This is the middle of a small servo's case and the way out for its motor's heat. Datum: centre of the plan at the lower end, X along the length, Z up. The case is 40 × 20.5 mm in plan; this section is 17 mm high, visible and red. The motor, 17 mm across, stands at X 9.75 with its front at Z 12 and gives off about 2.4 W all day in 50 °C air. An eight-sided plate, 37.7 × 18.2 mm with 4.3 mm corners, fills the case from Z 12 up. A lid's lip of the same plan enters 1.1 mm from below. Ribs on both measure 38.08 × 18.58 mm and should crush by 0.04 mm a side. Four 2 mm screws run through at X ±17.6, Y ±7.7. A sensor at X -10 needs Y ±8.6. We need 50,000 a year.

The heat asks for metal, and the plan hardly changes over the height, so I extrude the section in 6063, saw it to length and machine only the ends and the motor's bore. Anodising gives the red.

The bore is 17.2 mm, which leaves 0.1 mm round the motor for heat-conducting adhesive. The wall outside it is 1.65 mm, and a 1 mm ring closes it toward the sensor's bay. The bay's own walls are 1.5 mm, which gives the sensor Y ±8.75.

The screw channels are 2.4 mm and open inward through 2 mm slits, so the die needs no thin separate core for each.

Both ends are rebated to 38 × 18.5 mm, which crushes the ribs by the 0.04 mm asked. The upper rebate is 5 mm deep and forms the plate's shoulder at Z 12; the lower is 1.3 mm, so the lip never bottoms. Both leave a 1 mm wall, with a 0.3 mm lead-in.

The part in CadQuery (millimetres):

```python
"""Middle shell."""

import math
import cadquery as cq

CASE_L, CASE_W, CORNER_R = 40, 20.5, 1.2
SHELL_H = 17
SCREW_X, SCREW_Y = 17.6, 7.7
SCREW_HOLE = 2.4
REGISTER, REGISTER_CUT, REGISTER_R = 1, 4.4, 2.5  # eight-sided register of all case parts: wall, corner, radius
ROOM_CUT = 5.5  # the rooms inside leave more of the corners
LEAD_IN = 0.3
SHELL_EDGE = 0.2  # chamfer along both seams
SHELL_WALL, RING_WALL, SLIT_W, SECTION_R = 1.5, 1, 2, 0.5
POCKET_PLAY = 0.1  # heat-conducting silicone adhesive fills it and cools the motor through the shell
LOWER_REBATE, UPPER_REBATE = 1.3, 5


def pitch_r(module, teeth):
    return module * teeth / 2


MOTOR_PINION, WHEEL_1 = (0.3, 9), (0.3, 51)  # module, teeth
PINION_3, OUTPUT = (0.5, 10), (0.5, 33)
MOTOR_D = 17
OUTPUT_X = -10
MIDDLE_X = OUTPUT_X + pitch_r(*OUTPUT) + pitch_r(*PINION_3)
MOTOR_X = MIDDLE_X + pitch_r(*WHEEL_1) + pitch_r(*MOTOR_PINION)
CORNERS = [(sx * SCREW_X, sy * SCREW_Y) for sx in (-1, 1) for sy in (-1, 1)]


def octagon(inset, cut=ROOM_CUT):
    """The eight-sided room that leaves the corners for the screws."""
    more = inset - REGISTER
    return (
        cq.Sketch()
        .rect(CASE_L - 2 * inset, CASE_W - 2 * inset)
        .vertices()
        .chamfer(cut - more * (2 - math.sqrt(2)))
        .reset()
        .vertices()
        .fillet(REGISTER_R - more)
        .reset()
    )


def screw_slit(x, y):
    """It opens a screw hole toward the inside."""
    angle = math.degrees(math.atan2(-y / SCREW_Y, -x / SCREW_X))
    return (
        cq.Workplane("XY")
        .box(2 * SCREW_HOLE, SLIT_W, SHELL_H, centered=(False, True, False))
        .rotate((0, 0, 0), (0, 0, 1), angle)
        .translate((x, y, 0))
    )


def electronics_bay():
    """The room beside the ring around the motor."""
    ring = cq.Workplane("XY").center(MOTOR_X, 0).circle(MOTOR_D / 2 + POCKET_PLAY + RING_WALL).extrude(SHELL_H)
    motor_side = (
        cq.Workplane("XY")
        .box(CASE_L, CASE_W, SHELL_H, centered=(False, True, False))
        .translate((MOTOR_X, 0, 0))
    )
    return (
        cq.Workplane("XY")
        .placeSketch(octagon(SHELL_WALL))
        .extrude(SHELL_H)
        .cut(ring)
        .cut(motor_side)
        .edges("|Z")
        .edges(">X")
        .fillet(2 * SECTION_R)
    )


def rebate(depth):
    """The register's room below the XY plane, with its lead-in."""
    register = octagon(REGISTER, REGISTER_CUT)
    lead_in = cq.Workplane("XY", origin=(0, 0, -LEAD_IN)).placeSketch(register).extrude(LEAD_IN, taper=-45)
    return cq.Workplane("XY", origin=(0, 0, -depth)).placeSketch(register).extrude(depth).union(lead_in)


shell = (
    cq.Workplane("XY")
    .rect(CASE_L, CASE_W)
    .extrude(SHELL_H)
    .edges("|Z")
    .fillet(CORNER_R)
    .faces("<Z or >Z")
    .edges()
    .chamfer(SHELL_EDGE)
)

# electronics bay, motor pocket and four open screw channels
shell = shell.cut(electronics_bay())
shell = shell.cut(cq.Workplane("XY").center(MOTOR_X, 0).circle(MOTOR_D / 2 + POCKET_PLAY).extrude(SHELL_H))
shell = shell.cut(cq.Workplane("XY").pushPoints(CORNERS).circle(SCREW_HOLE / 2).extrude(SHELL_H))
for x, y in CORNERS:
    shell = shell.cut(screw_slit(x, y))

shell = shell.cut(rebate(LOWER_REBATE).mirror("XY"))
shell = shell.cut(rebate(UPPER_REBATE).translate((0, 0, SHELL_H)))

result = shell
```
